Background: in a drone's body, an end panel must be held square to a deck. The same piece serves at the nose, where it also stops the sliding battery, and at the tail, where the panel is a door opened daily.

Datum: on the deck's underside, 4 mm inside the panel's inner face, at mid-width; x across, y toward the panel, z up.
- Deck: 3 mm thick, 3.4 mm holes at x = ±22, y = 0.
- Panel: 2 mm thick, inner face at y = 4, 3.4 mm holes at x = ±34, z = −9. The door's lower edge is at z = −14.
- Battery at the nose: its end face stops at y = −4, its top edge at z = −3 with a 2 mm chamfer.
- Screws: M3 x 8 through the deck and the nose panel, M3 x 10 through the door.
- Load: 150 N from the battery, which is 3 g on 5.1 kg.
- Wet, outdoors.
- 200 a year.

Deck, panel and battery leave exactly 8 mm in y, so a stock flat bar does the job. I saw it from 8 x 12 mm 6061, 80 mm long, and drill and tap it in a jig. Anodising protects it from the wet.

The 12 mm height stays inside the door's lower edge and gives the battery about 7 mm of flat face to meet, below its chamfer. Two M3 threads go 7 mm down from the top at x = ±22. Two more run right through the 8 mm width at x = ±34, so the door's screws have the whole width to engage. At the nose these holes open onto the battery's end face: the M3 x 8 ends 2 mm short of it, but a screw longer than 10 mm would press into the battery and must never be fitted there. The 12 mm between the two sets keeps the holes from meeting.

Only 1.5 mm of metal lies below each cross hole. That is enough for a panel screw, which pulls along the hole. Daily use will wear the door's threads first, and then the bar is replaced.

The part in FreeCAD (millimetres):

```python
"""Panel bar."""

from math import radians, tan

import FreeCAD as App
import Part
from FreeCAD import Vector

PITCH = {2: 0.4, 2.5: 0.45, 3: 0.5, 4: 0.7, 5: 0.8}
POINT = tan(radians(31))  # height of a 118 degree drill point over its radius
SIDES = (1, -1)
BAR_L, BAR_W, BAR_H, BAR_THREAD = 80, 8, 12, 7
BAR_DECK_X, BAR_PANEL_X, BAR_PANEL_DROP = 22, 34, 9


def core_depth(d, depth):
    """How deep the core hole of a blind thread is drilled."""
    return depth + 3 * PITCH[d]


def tapped(d, depth):
    """A blind thread down from the origin, over its core hole."""
    r, floor = (d - PITCH[d]) / 2, -core_depth(d, depth)
    thread = Part.makeCylinder(d / 2, depth, Vector(0, 0, -depth))
    core = Part.makeCylinder(r, -depth - floor, Vector(0, 0, floor))
    point = Part.makeCone(r, 0, POINT * r, Vector(0, 0, floor), Vector(0, 0, -1))
    return thread.multiFuse([core, point]).removeSplitter()


bar = Part.makeBox(BAR_L, BAR_W, BAR_H, Vector(-BAR_L / 2, -BAR_W / 2, -BAR_H))
for sx in SIDES:
    bar = bar.cut(tapped(3, BAR_THREAD).translated(Vector(sx * BAR_DECK_X, 0, 0)))
for sx in SIDES:
    start = Vector(sx * BAR_PANEL_X, -BAR_W / 2 - 1, -BAR_PANEL_DROP)
    bar = bar.cut(Part.makeCylinder(3 / 2, BAR_W + 2, start, Vector(0, 1, 0)))

result = bar
Part.show(result)
```
